The draw valve of a soft-serve freezer needs its moving plug. It slides in a vertical 25 mm plastic bore; heights are from the freezer's axis, with the valve shut. Ice cream at up to 2 bar enters through a 16 mm port centred at -38. Below, the outlet nozzle has a 17 mm bore from -72 to -59, with its star-shaped opening underneath. The housing ends at 65. A drive lifts the plug by 30 mm through a flat rod end 8 mm thick, coupled by a 6 mm pin at 85, and can push or pull with 300 N. A closing spring on the rod also pushes the plug down, with 112 N when shut and 183 N when open. With the pin out, housing and plug must come away forward from the rod, and the plug is then pulled out by hand for washing. No seal may rub across the port. Yearly quantity: 200.

Two diameters solve the sealing. The upper body, 24.8 mm, fits the bore, and a 16.8 mm nose enters the nozzle and reaches to 0.3 mm above the star, so hardly any ice cream stays below it to drip.

The body's O-ring sits at -10 and only ever moves up, away from the port. The nose's ring, at -67, seals in the nozzle; when lifted it stands free in the wider bore and touches nothing.

At the top a slot 8.2 mm wide and 21 deep takes the rod end. It is open front and rear, so the plug slides off once the pin is out. The hardest load is a push on a plug that sticks open, when drive and spring add up to 300 + 183 = 483 N. The two cheeks, each about 8 mm thick, then bear on the pin with 483 / (2 x 8 x 6) = 5 MPa, which acetal carries easily.

A groove just above the housing gives fingers a grip. The part is turned from acetal bar, then milled and cross-drilled.

The part in CadQuery (millimetres):

```python
"""Piston. Its fork is open to the rear, so housing and plug draw forward off the rod once the pin is out."""

import cadquery as cq

VALVE_BORE = 25
PISTON_Z = (-71.7, 95)
PISTON_RINGS = (-67, -10)
PIN_Z = 85
FORK_SLOT = (8.2, 21)
GRIP_Z = 69
NOZZLE_BORE = 17

nose_r = (NOZZLE_BORE - 0.2) / 2
body_r = (VALVE_BORE - 0.2) / 2
shoulder_z = -30
edge = 1

# A turned outline with a lead-in chamfer on every outer corner
piston = (
    cq.Workplane("XZ")
    .polyline([
        (0, PISTON_Z[0]),
        (nose_r - edge, PISTON_Z[0]),
        (nose_r, PISTON_Z[0] + edge),
        (nose_r, shoulder_z),
        (body_r - edge, shoulder_z),
        (body_r, shoulder_z + edge),
        (body_r, PISTON_Z[1] - edge),
        (body_r - edge, PISTON_Z[1]),
        (0, PISTON_Z[1]),
    ])
    .close()
    .revolve(360, (0, 0), (0, 1))
)

# Ring grooves and grip: floor diameter, middle z, width
for d, z, width in [(14, PISTON_RINGS[0], 3), (21, PISTON_RINGS[1], 3.15), (19, GRIP_Z, 5)]:
    groove = (
        cq.Workplane("XY", origin=(0, 0, z - width / 2))
        .circle(VALVE_BORE)
        .circle(d / 2)
        .extrude(width)
    )
    piston = piston.cut(groove)

# Fork slot
fork = (
    cq.Workplane("XY", origin=(0, 0, PISTON_Z[1] - FORK_SLOT[1]))
    .rect(FORK_SLOT[0], 2 * VALVE_BORE)
    .extrude(FORK_SLOT[1])
)

# Cross hole for the pin
pin_hole = cq.Workplane("YZ", origin=(0, 0, PIN_Z)).circle(6.1 / 2).extrude(15, both=True)

result = piston.cut(fork).cut(pin_hole)
```
